Two small radars ride on a 16 mm cross bar between a drone's front legs, one looking ahead and one down. Please design what holds them.

Datum: x from the middle, y forward of the mounting plane, z above ground. M4 bolts through the bar, at x ±40 and z 187, pull the piece against two saddles on the mounting plane.

The forward radar is 64 wide, 74 tall, 20 deep and 110 g, centred at z 217. Its M3 threads are at x ±22, z 207 and 241. A 10 mm lead boss stands out 9 mm from its back at z 225.

The downward radar is 86 x 66 mm and 95 g, and reaches from y -34 to 32. Its top lies at z 168 and its M3 threads at x ±38, y 20. Its lead leaves behind the mounting plane.

Loads are jolts of 3 g and the rotors' shaking; spray settles on everything. One per drone, 1,500 a year.

The two radars look at right angles to each other, so one sheet with one bend gives both faces. At 205 g in all the load is small, about 6 N at 3 g. I use 2 mm aluminium 5052-H32, laser cut, bent to an inside radius of 2 mm and anodised.

The upright reaches from z 168 to 250 and the toe 32 mm forward. The lower part is 96 mm wide. That puts the bar bolts and the downward radar's screws outside the 64 mm forward radar, with more than 3 mm between screw head and housing, so a key can reach them with both radars in place. Above the bolts the upright narrows to 60 mm and hides behind the forward radar.

A 14 mm hole passes the lead boss with 2 mm all round. The downward radar's lead needs no hole, since it leaves behind the upright.

The part in OpenSCAD (millimetres):

```openscad
// Radar bracket. Its back lies on y = 0, against the cross bar's saddles. Forward is -y here, and z is the height above ground.

$fn = 96;
eps = 0.01;

BAR_Z = 187;
BRACKET_T = 2;
BRACKET_W = 96;
BRACKET_Z = 168;
BRACKET_TOP = 250;
BRACKET_TOE = 32;
BRACKET_BOLT = 40;
FRONT_RADAR = [64, 20, 74];
FRONT_RADAR_Z = 217;
FRONT_RADAR_SCREWS = [for (x = [-22, 22], z = [-10, 24]) [x, z]];
DOWN_RADAR_SCREWS = [[-38, 20], [38, 20]];

BRACKET_OUTLINE = [
    [BRACKET_W / 2, BAR_Z + 10],
    [FRONT_RADAR[0] / 2 - 2, BAR_Z + 18],
    [FRONT_RADAR[0] / 2 - 2, BRACKET_TOP]
];
OUTLINE_R = 4;
BRACKET_HOLES = [
    for (x = [-BRACKET_BOLT, BRACKET_BOLT]) [x, BAR_Z, 4.5],
    for (s = FRONT_RADAR_SCREWS) [s[0], FRONT_RADAR_Z + s[1], 3.4],
    [0, FRONT_RADAR_Z + 8, 14]
];

t = BRACKET_T;

// An outline, or a list of places, from its left half.
function left_and_right(half) = concat(
    half,
    [for (k = [len(half) - 1 : -1 : 0]) [-half[k][0], half[k][1]]]
);

function arc(centre, r, from, to, steps = 24) =
    [for (k = [0 : steps]) let (a = from + (to - from) * k / steps) centre + r * [cos(a), sin(a)]];

// The bent sheet, seen from the side: y across, z up.
module side() {
    bend = [-2 * t, BRACKET_Z + 2 * t];
    polygon(concat(
        [[0, BRACKET_TOP], [-t, BRACKET_TOP]],
        arc(bend, t, 0, -90),
        [[-BRACKET_TOE, BRACKET_Z + t], [-BRACKET_TOE, BRACKET_Z]],
        arc(bend, 2 * t, -90, 0)
    ));
}

// The outline from the front: x across, z up. Its lowest corners lie below the sheet.
module front() {
    offset(r = OUTLINE_R) offset(delta = -OUTLINE_R)
        offset(r = -OUTLINE_R) offset(delta = OUTLINE_R)
            polygon(left_and_right(concat([[BRACKET_W / 2, BRACKET_Z - 5]], BRACKET_OUTLINE)));
}

module bracket() {
    difference() {
        intersection() {
            rotate([90, 0, 90])
                linear_extrude(BRACKET_W + 2 * eps, center = true)
                    side();
            rotate([90, 0, 0])
                linear_extrude(2 * BRACKET_TOE + 2 * eps, center = true)
                    front();
        }
        for (h = BRACKET_HOLES)
            translate([h[0], eps, h[1]])
                rotate([90, 0, 0])
                    cylinder(d = h[2], h = t + 2 * eps);
        for (s = DOWN_RADAR_SCREWS)
            translate([s[0], -s[1], BRACKET_Z - eps])
                cylinder(d = 3.4, h = t + 2 * eps);
    }
}

bracket();
```
